Each finger of a robot hand is closed by a 0.8 mm braided tendon, which this piece has to wind in by up to 26.4 mm on a micro servo that turns 300 degrees in all and gives 0.3 N m at its peak. The servo's toothed shaft is 4.8 mm across, stands 3 mm above its boss and has an M2 thread in its end; the tendon arrives level through an eye 2.4 mm above the boss, and the next servo's shaft, with the same piece on it, is only 12.4 mm away. Indoors, 300 are needed a year.

Two limits fix the diameter. To wind 26.4 mm within 300 degrees, the tendon must lie at a radius of at least 5.04 mm. The neighbour 12.4 mm away allows less than 12.4 mm outside. A groove of 10 mm in a 12 mm drum puts the tendon at 5.4 mm, so full closing takes 280 degrees and leaves 20 to take up slack. At peak torque the tendon pulls 0.3 / 0.0054 = 56 N.

The groove is 2 mm wide, centred at the height of the eye. The tendon's knot hangs in a 1 mm slit down the side.

It is sintered in PA12, since 300 small pieces a year hardly pay for a mould. The blind bore is reamed to 4.7 mm, so the servo's teeth bite into the nylon and carry the torque. An M2 screw, sunk in a 4.2 mm counterbore, holds the drum down.

The model, in CadQuery:

```python
"""Drum. Winds the closing tendon. The servo has 20 degrees to spare, and its zero is set to take up the knots and later creep.
z = 0 is the underside of the servo's mounting ears, 8.8 below the top of its boss."""

import cadquery as cq

CLEARANCE, COUNTERBORE = 2.4, 4.2  # M2
DRUM_D, DRUM_GROOVE_D, DRUM_Z, DRUM_GROOVE_Z, SPLINE_D, SPLINE_TOP, DRUM_SEAT = 12, 10, (9.1, 15), 11.2, 4.8, 11.8, 13

groove = (
    cq.Workplane("XY", origin=(0, 0, DRUM_GROOVE_Z - 1))
    .circle(DRUM_D)
    .circle(DRUM_GROOVE_D / 2)
    .extrude(2)
)

# the tendon's knot hangs in this slit
slit = cq.Workplane("XY", origin=(-DRUM_D, 0, DRUM_Z[0])).box(
    DRUM_D - DRUM_GROOVE_D / 2 + 0.3, 1, DRUM_Z[1] - DRUM_Z[0], centered=(False, True, False)
)

# the spline's 25 teeth bite into it; they aren't drawn
bore = (
    cq.Workplane("XY", origin=(0, 0, DRUM_Z[0]))
    .circle((SPLINE_D - 0.1) / 2)
    .extrude(SPLINE_TOP - DRUM_Z[0])
)

drum = (
    cq.Workplane("XY", origin=(0, 0, DRUM_Z[0]))
    .circle(DRUM_D / 2)
    .extrude(DRUM_Z[1] - DRUM_Z[0])
    .cut(groove)
    .cut(slit)
    .cut(bore)
    .copyWorkplane(cq.Workplane("XY", origin=(0, 0, DRUM_Z[1])))
    .cboreHole(CLEARANCE, COUNTERBORE, DRUM_Z[1] - DRUM_SEAT)
)

result = drum
```
